The welded pedestal of a painting robot needs a horizontal member between its legs, two at each end, so 800 a year. Each is welded between two 50 mm square legs that stand 540 mm apart, face to face. On its outer side, at mid-height and 60 mm from each leg, it takes the M4 screws of a 1.5 mm cover panel; panel and screw heads must stay behind the legs' outer faces. The upper ones also carry two cross members, welded to the inner side 140 mm either side of the middle, each pressing down with up to 3 kN. The air is damp and carries paint mist.

Bending decides the section. Taken as simply supported, 3 kN at 130 mm from the leg gives 390 N m. A 40 x 40 x 4 mm square tube with rounded corners has a section modulus of about 5,800 mm³, so the stress is 67 MPa, low for S235.

On the leg's centreline, a 40 mm tube leaves 5 mm to the leg's outer face. The panel and a button head need 3.7 mm of that.

The 4 mm wall also holds more than five turns of an M4 thread, so the panels need no nuts. Both holes are at mid-height, where bending stress is least.

The tube is sawn square to 540 mm, tapped in a jig and coated with the welded frame. Square ends need no notching for the weld.

The part in build123d (millimetres):

```python
"""Short rail."""

import math
from typing import NamedTuple
from build123d import *

DRILL_POINT = math.tan(math.radians(31))
PITCH = {3: 0.5, 4: 0.7, 5: 0.8, 6: 1, 8: 1.25, 10: 1.5, 12: 1.75, 16: 2}
TAP_DRILL = {3: 2.5, 4: 3.3, 5: 4.2, 6: 5, 8: 6.8, 10: 8.5, 12: 10.2, 16: 14}
WAYS = {"+X": (1, 0, 0), "-X": (-1, 0, 0), "+Y": (0, 1, 0), "-Y": (0, -1, 0), "+Z": (0, 0, 1), "-Z": (0, 0, -1)}
CUT = Mode.SUBTRACT


def spot(way, level, a=0, b=0):
    """The point at that level on an axis; a and b lie on the two other axes."""
    return {"X": (level, a, b), "Y": (a, level, b), "Z": (a, b, level)}[way[1]]


def along(way, level=0, at=(0, 0)):
    """A place whose z points that way."""
    return Plane(spot(way, level, *at), WAYS["+Y" if "X" in way else "+X"], WAYS[way]).location


def spin(profile, place=Location()):
    """(radius, height) points revolved about z."""
    points = [p for p, q in zip(profile, [*profile[1:], profile[0]]) if math.dist(p, q) > 1e-6]
    return Solid.revolve(Face(Wire.make_polygon([(r, 0, z) for r, z in points])), 360, Axis.Z).moved(place)


class Holes(NamedTuple):
    """A pattern of like holes. They enter the face that looks that way at that level; a counterbore rises from it."""
    name: str
    way: str
    level: float
    spots: list
    d: float
    depth: float
    tap: tuple = ()                # size, pitch, depth
    sink: tuple = (0, 0)           # diameter, height
    cone: float = 0                # countersink
    reamed: bool = False
    slant: Location = Location()   # where the pattern's axes lie, on a face that isn't square to the piece's

    def places(self, frame=Location(), rise=0):
        return [frame * self.slant * along(self.way, self.level, at) * Pos(0, 0, rise) for at in self.spots]

    def from_behind(self, level):
        """The same through holes, entered from the other face."""
        return self._replace(way="+-"[self.way[0] == "+"] + self.way[1], level=level, sink=(0, 0))

    def solids(self):
        r = self.d / 2 - 0.1 * self.reamed
        line = [(0, -self.depth - (r * DRILL_POINT if self.d <= 25 else 0)), (r, -self.depth)]
        if self.tap or self.reamed:
            wide, deep = (self.tap[0] / 2, self.tap[2]) if self.tap else (self.d / 2, self.depth - 0.5)
            line, r = [*line, (r, -deep), (wide, -deep)], wide
        line += [(r, r - self.cone / 2), (self.cone / 2, 0)] if self.cone else [(r, 0)]
        line += [(self.sink[0] / 2, 0), (self.sink[0] / 2, self.sink[1])] if self.sink[0] else []
        return [spin([*line, (0, line[-1][1])], place) for place in self.places()]

    def threads(self):
        return [{"male": False, "d": self.tap[0], "pitch": self.tap[1], "from": list(at.position), "to": list((at * Pos(0, 0, -self.tap[2])).position)} for at in self.places()]


def tapped(name, way, level, spots, size, depth):
    return Holes(name, way, level, spots, TAP_DRILL[size], depth + 2 * PITCH[size], tap=(size, PITCH[size], depth), cone=size + 0.6)


def cutters(*features):
    return [solid for feature in features for solid in feature.solids()]


PEDESTAL = (640, 780, 446)
LEG, RAIL = 50, 40
BOX_TUBES = {LEG: (3, 4.5), RAIL: (4, 6)}              # wall and corner
BAY = (PEDESTAL[0] - 2 * LEG, PEDESTAL[1] - 2 * LEG)
PANEL_SCREW_IN = 60


def rail_holes(length):
    return tapped("panel screws", "+Y", RAIL / 2, [(x * (length / 2 - PANEL_SCREW_IN), 0) for x in (-1, 1)], 4, BOX_TUBES[RAIL][0] + 2)


def box_tube(side, length):
    wall, corner = BOX_TUBES[side]
    with BuildPart() as tube:
        with BuildSketch(Plane.YZ):
            RectangleRounded(side, side, corner)
            RectangleRounded(side - 2 * wall, side - 2 * wall, corner - wall, mode=CUT)
        extrude(amount=length / 2, both=True)
    return tube.part


def drilled(blank, *features):
    with BuildPart() as piece:
        add(blank)
        add(cutters(*features), mode=CUT)
    return piece.part


result = drilled(box_tube(RAIL, BAY[0]), rail_holes(BAY[0]))
```
